- In pairs, these carry the sway joint of a vehicle's front drive unit, one ahead of the column and one behind it.
- Datum: the fore-and-aft sway axis.
- Joint sleeve: 64 mm across, on the axis.
- Column: its 80 mm wide face runs from 290 to 40 mm below the axis, and is 30 mm from the joint's middle.
- Main beam: its upright face continues in the same plane, from 290 to 370 mm below.
- Yoke: a flat underside 43 mm above the axis. Sway must end on steel at 12 degrees each way.
- Rubber buffers stand 96 mm to each side, on pads 60 mm long between the pair.
- Load: 5.9 kN of wheel thrust at the ground, 900 mm below the axis.
- Exposed to mud.
- Two per vehicle, 100 a year.

Thrust at the ground tries to pitch the unit about the joint, and the column is only 60 mm thick in that direction. Two 8 mm plates on its outer faces put steel where the bending is highest. Just below the flare the moment is 5.9 kN x 0.77 m = 4.5 kN m, and column and plates together see about 66 N/mm².

Each plate runs down past the column and over the beam's upright face, ending 358 mm below the axis. The pull thus reaches the beam's side wall, not just its thin top.

The shank is 104 mm wide, for a weld along both edges of the column. It flares to 260 mm at the top, where the buffer pads fit between the pair. Two horns there have edges cut to lie flat on the yoke at 12 degrees, so the plate is its own stop.

The sleeve's hole is 64.4 mm, with a rim round its top. S355, laser-cut, welded and powder coated.

The model, in CadQuery:

```python
"""Tower plate. Carries the sleeve, and runs down the column and over the main beam's web, so that it takes the pull of the wheels. Its two horns are the steel stops behind the buffers."""

from math import cos, radians, sin
import cadquery as cq

SWAY = 12
PLATE = 8
TUBE_R = 6
RING_LOW = 955
FLANGE = 12
SWAY_Z = 900
SLEEVE_OUT = 64
YOKE_LOW = RING_LOW - FLANGE
BEAM_LOW = 530
TOWER_HALF = 52
HARD_STOP_Y = (112, 130)  # the horns meet the yoke here, once the rubber buffer is squeezed by 10
WELD_FIT = 0.4  # a laser-cut hole over the round that is welded into it

horn = [(y, (YOKE_LOW - SWAY_Z - y * sin(radians(SWAY))) / cos(radians(SWAY))) for y in HARD_STOP_Y[::-1]]
half = [(TOWER_HALF, BEAM_LOW + 2 * TUBE_R - SWAY_Z), (TOWER_HALF, -125), (HARD_STOP_Y[1], -25), *horn, (HARD_STOP_Y[0] - 12, 12)]
plate = (
    cq.Workplane("XY")
    .polyline([*half, *[(-y, z) for y, z in half[::-1]]])
    .close()
    .extrude(PLATE)
    .edges("|Z")
    .filter(lambda e: e.Center().y < -100)
    .fillet(20)
    .union(cq.Workplane("XY").circle(SLEEVE_OUT / 2 + 7).extrude(PLATE))
    .cut(cq.Workplane("XY").circle((SLEEVE_OUT + WELD_FIT) / 2).extrude(PLATE))
)

result = plate
```
